A carriage rests on the flat top of a cylinder's barrel through two bearings, one on each side of a slot; together they carry 480 N at 0.4 m/s, greased. Heights are from the cylinder's axis, widths from its centre plane, lengths from the carriage's middle. The track is at 26.5 mm high and starts 5.65 mm out. Above it, at 28 mm, lie the underside of a yoke, out to 8.45 mm, and that of the carriage's skirt, from 10 to 11.5 mm. The space between yoke and skirt is open up to 29.6 mm. The yoke's cheeks end at 50 mm along, the carriage at 65.5 mm. The bearing must stay in place in both directions of travel and be replaceable. 10,000 a year.

This is a wearing part under low pressure, so I mould it in acetal with PTFE and use all the track there is. It is 1.5 mm thick, 129.6 mm long and 5.5 mm wide, from 5.8 to 11.3 mm out. With its lower edges bevelled, two of them give 1,345 mm²: 0.36 MPa, and 0.14 MPa m/s at 0.4 m/s.

A rib stands up in the space between yoke and skirt, with 0.15 mm of play on each side, and keeps the strip from wandering sideways. It is 1.35 mm high, 0.25 mm short of the roof, so that it never carries load.

Beyond the cheeks' ends the rib widens inward into two blocks. They bear on those ends, with 0.25 mm of play, and pass on the friction in either direction. Nothing is glued or screwed, so the strip comes out sideways once the carriage is lifted.

The model, in CadQuery:

```python
"""Slide strip. Its rib, which bears no load, is shut in between the carriage's skirt and the yoke's cheek, and its stops hand its friction to the cheek's ends."""

import cadquery as cq

BARREL_W = 53
TOP = BARREL_W / 2
BODY_L = 100
CHEEK_GAP = 11.9
CHEEK_T = 2.5
CARRIAGE_Z = 28
LUG_POCKET_W = 3
SLIDE_L, SLIDE_IN, SLIDE_OUT, SLIDE_RIB_W, SLIDE_RIB_H, SLIDE_PLAY, SLIDE_STOP_PLAY = 129.6, 5.8, 11.3, 1, 1.6, 0.15, 0.25
CHEEK_OUT = CHEEK_GAP / 2 + CHEEK_T
GROOVE_OUT = CHEEK_GAP / 2 + LUG_POCKET_W + 0.05


end, stop, inner = SLIDE_L / 2, BODY_L / 2 + SLIDE_STOP_PLAY, CHEEK_OUT + SLIDE_PLAY
outer = GROOVE_OUT + SLIDE_RIB_W - SLIDE_PLAY

strip = (
    cq.Workplane("XY", origin=(0, (SLIDE_IN + SLIDE_OUT) / 2, TOP))
    .rect(SLIDE_L, SLIDE_OUT - SLIDE_IN)
    .extrude(CARRIAGE_Z - TOP)
    .edges("|Z")
    .fillet(0.5)
    .faces("<Z")
    .edges()
    .chamfer(0.15)
)

rib = (
    cq.Workplane("XY", origin=(0, 0, CARRIAGE_Z))
    .polyline([
        (stop, inner), (stop, SLIDE_IN + 0.8), (end, SLIDE_IN + 0.8), (end, outer),
        (-end, outer), (-end, SLIDE_IN + 0.8), (-stop, SLIDE_IN + 0.8), (-stop, inner),
    ])
    .close()
    .extrude(SLIDE_RIB_H - SLIDE_STOP_PLAY)
    .edges("|Z and (<X or >X)")
    .fillet(0.5)
)

result = strip.union(rib)
```
